A Roots vacuum booster has this plate at each end, between rotor chamber and oil case. Datum: chamber face, midway between shafts 116 mm apart; u sideways, v up, depth outward.

- Casing at depth 0, cover at 60: vacuum-tight ovals of radius 124 round the shafts. On an oval of 109: ten M10 cover screws, evenly spaced, and four M8 into the casing at u ±45. Tight 10 mm dowels at u ±167.
- Per shaft: 62 mm seal bush, with a drain hole down at depth 17, its 65.5 collar at 19.5; 80 mm bearing carrier from depth 30.5, its 106 flange at 53, four M6 on 94. A 7 mm hole in the flange, 47 above the shaft, takes oil to the bearing.
- Oil scoop: M6 at u ±9, v 46, depth 53.
- Splash must oil the bearings but never enter the gas. Oil stands at v −56. The case is evacuated through a 10 mm casing port at u 15.4, v −84. An M14 x 1.5 taper plug shuts the outer end of the drilling that leads there.
- Two rail seats, 122 from the shafts, 51° below level: M12 and 1.3 kN each.
- 600 a year.

This plate holds the bearings in line and parts oil from gas. It needs deep pockets on one side only, which a sand casting in iron gives with little machining. The bores for bush and bearing carrier are finished in one set-up, so the seals run true to the bearings.

A trough 46 mm deep surrounds the bearing bosses and leaves a 14 mm floor. Above each bearing a pocket 32 mm wide catches splash. Below it, a 12 mm slot drains the seal bush back to the trough. Each joint face has its own groove for an O-ring.

The case is evacuated through a drilled way. Its mouth lies at v 28, which is 84 mm above the oil, and rises inward so that oil runs back. From there a gallery leads down to the casing port. It leans 7°, because a vertical one would cut into the lowest cover screw's hole.

Two M10 jacking holes let screws push the plate off its tight dowels.

The part in build123d (millimetres):

```python
"""Bearing plate."""

from functools import cache
from math import cos, degrees, pi, radians, sin, tan
from build123d import *

CENTRES = 116
HALF = CENTRES / 2
NEAR, FAR = -HALF, HALF  # x of the two shafts
BODY_R = 124
PLATE_T = 60
BREAK = 0.5
CHAMFER = 1
BLEND = 4
SCREW_R = 109
SCREW_PITCH = (2 * pi * SCREW_R + 2 * CENTRES) / 10
SCREW_STEP = degrees(SCREW_PITCH / SCREW_R)
SUMP_CORNER = 6
OVAL_RING_R = 96
TROUGH, TROUGH_RS, BOSS_FACE = 46, (56, 87.5), 53  # the sump in a plate, and the sunk face of its bearing boss
PLATE_SCREWS = [(u, v) for u in (-45, 45) for v in (-SCREW_R, SCREW_R)]
PLATE_SINK, PLATE_SINK_D = 10, 15
DOWELS = [(-HALF - SCREW_R, 0), (HALF + SCREW_R, 0)]
DOWEL_D = 10
JACK_ANGLE, JACK_THREAD = 12, 15  # two cover screws, run into these holes, push a plate off its dowels
SLEEVE_CORD, THIN_CORD, CORD, PORT_CORD = 1.8, 2.65, 3.55, 5.3  # cords of ISO 3601 O-rings, squeezed 22 to 25%
GROOVES = {SLEEVE_CORD: (2.4, 1.4), THIN_CORD: (3.6, 2.0), CORD: (4.8, 2.7), PORT_CORD: (7.0, 4.0)}  # width and depth
PITCH = {4: 0.7, 5: 0.8, 6: 1, 8: 1.25, 10: 1.5, 12: 1.75}
FINE = 1.5
CLEAR = {4: 4.5, 5: 5.5, 6: 6.6, 8: 9, 10: 11, 12: 13.5}
DRILL_POINT, TAP_RUN_OUT = 0.3, 2.5  # in diameters, and in pitches
SPOT = 2
SLEEVE_L = 33.5
SEAL_BORE = 62
SEAL_SHOULDER = 19.5
THROWER_ROOM = 66
CATCH_AT = 17
CATCH_W = 5
CARTRIDGE_D = 80
CARTRIDGE_LIP = 3
CARTRIDGE_FLOOR = SLEEVE_L - CARTRIDGE_LIP - 1
RETAINER_CIRCLE = 94
RETAINER_TAP = 14
OIL_POCKET_W, OIL_POCKET_RS, OIL_POCKET_FLOOR = 32, (43, 63), 21
DRAIN_W, DRAIN_RS, DRAIN_FLOOR = 12, (22, 62), CATCH_AT - CATCH_W / 2
SCOOP_SCREWS = [(-9, 46), (9, 46)]
WAY_D, WAY_AT, WAY_LEAN = 10, 16, 7  # bore of the pump-out way's mouth and port; depth and lean of its gallery, which passes the lowest cover screw and has the core size of its plug's thread, 12.5
WAY_MOUTH_H, WAY_RISE, WAY_MOUTH_D, WAY_SINK = 28, 20, 12, 3  # its mouth rises inward, so that oil runs back
WAY_PORT_H = -84
WAY_RIB_W, WAY_RIB_TOP = 28, 30  # the rib that takes it through the oil
WAY_PLUG = 14
WAY_TAP = 13
WAY_SPOT = 16
SADDLE_ANGLE, SADDLE_R, SADDLE_T, SADDLE_TAP = 51, 122, 24, 21.5
SADDLE_L = 120


def polar(r, angle, about=(0, 0)):
    return (about[0] + r * cos(radians(angle)), about[1] + r * sin(radians(angle)))


def circle_of(d, n, start=None, about=(0, 0)):
    """Places on a bolt circle; they straddle the centre lines unless a start is given."""
    return [polar(d / 2, (180 / n if start is None else start) + 360 * k / n, about) for k in range(n)]


def cover_screws():
    """Ten places at even steps round the oval, each with its outward angle."""
    arcs = [(side + k * SCREW_STEP, u) for side, u in ((0, HALF), (180, -HALF)) for k in (-1.5, -0.5, 0.5, 1.5)]
    return [(polar(SCREW_R, a, (u, 0)), a) for a, u in arcs + [(90, 0), (270, 0)]]


def outline(points, plane=Plane.XY):
    """A closed outline; a third number rounds that corner, or chamfers it if it is negative."""
    with BuildSketch() as sketch:
        with BuildLine():
            Polyline(*[p[:2] for p in points], close=True)
        make_face()
        for u, v, size in (p for p in points if len(p) > 2):
            corner = sketch.vertices().sort_by_distance((u, v, 0))[0]
            if size > 0:
                fillet(corner, size)
            else:
                chamfer(corner, -size)
    return plane * sketch.face()


def both_sides(half):
    """An outline from its half at positive u."""
    return half + [(-p[0], *p[1:]) for p in reversed(half)]


def oval(r, plane=Plane.XY):
    with BuildSketch() as sketch:
        SlotCenterToCenter(CENTRES, 2 * r)
    return plane * sketch.face()


def half_section(points):
    """A sketch of (radius, z), to revolve about Z."""
    return outline(points, Plane.XZ)


def turned(points):
    """A round boss or cutter, to be placed on a piece."""
    with BuildPart() as part:
        revolve(half_section(points))
    return part.part


def sharp_edges(shape, inside):
    """The inside corners, or the outside edges, that are not yet rounded."""
    sides = {}
    for face in shape.faces():
        for edge in face.edges():
            sides.setdefault(edge, []).append((face.normal_at(edge @ 0.5), edge % 0.5))
    turn = lambda a, b: a[0].cross(b[0]).dot(b[1] if inside else a[1])
    return [edge for edge, pair in sides.items() if len(pair) == 2 and turn(*pair) > 0.1]


def round_off(part, r, where=lambda p: True):
    """Fillets the outside edges whose middle lies at such a place."""
    fillet([e for e in sharp_edges(part.part, inside=False) if where(e @ 0.5)], r)


def placed(tool, faces, places):
    """Copies at places on one face, or on each of several."""
    return [face * Pos(*p) * tool for face in ([faces] if isinstance(faces, Plane) else faces) for p in places]


def cut(tools):
    add(tools, mode=Mode.SUBTRACT)


def drill(faces, places, d, depth, point=False, counterbore=None):
    """Holes from a face into the piece behind it; a blind one ends flat, or in the drill's point if point is set. counterbore: (diameter, depth)."""
    mouth = [(counterbore[0] / 2, 0), (counterbore[0] / 2, -counterbore[1]), (d / 2, -counterbore[1])] if counterbore else [(d / 2, 0)]
    cut(placed(turned([(0, 0), *mouth, (d / 2, -depth), (0, -depth - DRILL_POINT * d * point)]), faces, places))


def tap(faces, places, d, depth, pitch=None, through=None):
    """Tapped holes: the core hole goes 2.5 pitches deeper, or right through a wall."""
    pitch = pitch or PITCH[d]
    core, deep = d - pitch, through or depth + TAP_RUN_OUT * pitch
    tip = deep if through else deep + DRILL_POINT * core
    cut(placed(turned([(0, 0), (d / 2, 0), (d / 2, -depth), (core / 2, -depth), (core / 2, -deep), (0, -tip)]), faces, places))


def spot_face(faces, d, height=SPOT + 1):
    drill([face.offset(height) for face in faces], MIDDLE, d, height)


def level(z):
    return Plane.XY.offset(z)


def radial(r, angle, z, about=(0, 0)):
    """A plane that looks outward from an axis along Z."""
    return Plane((*polar(r, angle, about), z), x_dir=(0, 0, 1), z_dir=(*polar(1, angle), 0))


UNDERSIDE = Plane((0, 0, 0), x_dir=(1, 0, 0), z_dir=(0, 0, -1))
MIDDLE, SHAFTS = [(0, 0)], [(NEAR, 0), (FAR, 0)]
COVER_SCREWS = [place for place, _ in cover_screws()]
WAY_TOP = WAY_MOUTH_H + (BOSS_FACE - WAY_AT) * tan(radians(WAY_RISE))
WAY_PORT = [((WAY_TOP - WAY_PORT_H) * tan(radians(WAY_LEAN)), WAY_PORT_H)]
RAIL_FLATS = [radial(SADDLE_R, angle, PLATE_T / 2, (u, 0)) for u, angle in ((-HALF, 180 + SADDLE_ANGLE), (HALF, -SADDLE_ANGLE))]
RETAINER_SCREWS = [p for at in SHAFTS for p in circle_of(RETAINER_CIRCLE, 4, about=at)]
JACK_HOLES = [polar(SCREW_R, side + JACK_ANGLE, at) for side, at in zip((180, 0), SHAFTS)]
WAY_L, WAY_MOUTH_L = round((WAY_TOP + BODY_R) / cos(radians(WAY_LEAN))) - SPOT, (BOSS_FACE - WAY_AT) / cos(radians(WAY_RISE)) - WAY_SINK
WAY_FOOT, WAY_DEPTH = radial(WAY_L, 270 + WAY_LEAN, WAY_AT, (0, WAY_TOP)), WAY_L + WAY_D / 2 + 1
WAY_MOUTH = Plane((0, WAY_TOP, WAY_AT), x_dir=(1, 0, 0), z_dir=(0, *polar(1, 90 + WAY_RISE))).offset(WAY_MOUTH_L)


@cache
def oil_trough(stock=0):
    """The sump's hollow in a plate, round the bearing bosses and over the pump-out way's rib."""
    floor = level(PLATE_T - TROUGH)
    with BuildPart() as part:
        extrude(oval(TROUGH_RS[1], floor), TROUGH + stock, taper=-2)
        extrude(oval(TROUGH_RS[0], floor), TROUGH + stock, taper=2, mode=Mode.SUBTRACT)
        rib = Plane(WAY_FOOT.origin - (0, 0, WAY_AT), x_dir=-WAY_FOOT.y_dir, z_dir=WAY_FOOT.z_dir)
        flank = [(WAY_RIB_W, 0), (WAY_RIB_W, PLATE_T - TROUGH), (WAY_RIB_W / 2 + BLEND, PLATE_T - TROUGH, SUMP_CORNER + 1), (WAY_RIB_W / 2 - BLEND / 2, WAY_RIB_TOP, WAY_D)]
        extrude(outline(both_sides(flank), rib), -BODY_R, dir=rib.z_dir, mode=Mode.SUBTRACT)
        round_off(part, SUMP_CORNER, lambda p: p.Z < BOSS_FACE)
        extrude(oval(TROUGH_RS[0], level(BOSS_FACE + stock)), PLATE_T - BOSS_FACE)
    return part.part


def oil_ways():
    """(corners, floor) of the catch pocket above each bearing, and of the drain under its seal bush."""
    ways = ((OIL_POCKET_W, *OIL_POCKET_RS, OIL_POCKET_FLOOR), (DRAIN_W, -DRAIN_RS[1], -DRAIN_RS[0], DRAIN_FLOOR))
    return [([(u + side * wide / 2, v, DRAIN_W / 2 - BREAK) for side, v in ((-1, low), (1, low), (1, high), (-1, high))], floor) for u, _ in SHAFTS for wide, low, high, floor in ways]


seat, face = CARTRIDGE_FLOOR, level(PLATE_T)
r, chamber, rb = SEAL_BORE / 2, THROWER_ROOM / 2, CARTRIDGE_D / 2
bore = turned([(0, 0), (r, 0), (r, SEAL_SHOULDER), (chamber, SEAL_SHOULDER), (chamber, seat), (rb, seat), (rb, BOSS_FACE - CHAMFER), (rb + CHAMFER, BOSS_FACE), (0, BOSS_FACE)])
wide, deep = GROOVES[CORD]
with BuildPart() as part:
    extrude(oval(BODY_R), PLATE_T)  # flush with casing and cover
    cut(oil_trough())
    cut(placed(bore, Plane.XY, SHAFTS))
    for corners, floor in oil_ways():
        extrude(outline(corners, level(floor)), PLATE_T, dir=(0, 0, 1), mode=Mode.SUBTRACT)
    with BuildSketch(*RAIL_FLATS):
        Rectangle(2 * PLATE_T, SADDLE_L)
    extrude(amount=SADDLE_T, mode=Mode.SUBTRACT)
    with BuildSketch(Plane.XY, face.offset(-deep)):  # an O-ring groove in each face
        SlotCenterToCenter(CENTRES, 2 * OVAL_RING_R + wide)
        SlotCenterToCenter(CENTRES, 2 * OVAL_RING_R - wide, mode=Mode.SUBTRACT)
    extrude(amount=deep, dir=(0, 0, 1), mode=Mode.SUBTRACT)
    drill(face, COVER_SCREWS, CLEAR[10], PLATE_T)
    drill(face, PLATE_SCREWS, CLEAR[8], PLATE_T, counterbore=(PLATE_SINK_D, PLATE_SINK))
    drill(face, DOWELS, DOWEL_D, PLATE_T)
    drill(face, JACK_HOLES, 10, PLATE_T, counterbore=(CLEAR[10], PLATE_T - JACK_THREAD))  # M10
    tap(level(BOSS_FACE), RETAINER_SCREWS + SCOOP_SCREWS, 6, RETAINER_TAP)
    tap(RAIL_FLATS, MIDDLE, 12, SADDLE_TAP)
    spot_face([WAY_FOOT], WAY_SPOT, 2 * SPOT)  # the pump-out way: plugged gallery, mouth, and port to the casing
    tap(WAY_FOOT, MIDDLE, WAY_PLUG, WAY_TAP, FINE, through=WAY_DEPTH)
    spot_face([WAY_MOUTH], WAY_MOUTH_D, 2 * WAY_SINK)
    drill(WAY_MOUTH, MIDDLE, WAY_D, WAY_MOUTH_L)
    drill(UNDERSIDE, [(u, -v) for u, v in WAY_PORT], WAY_D, WAY_AT)

result = part.part
```
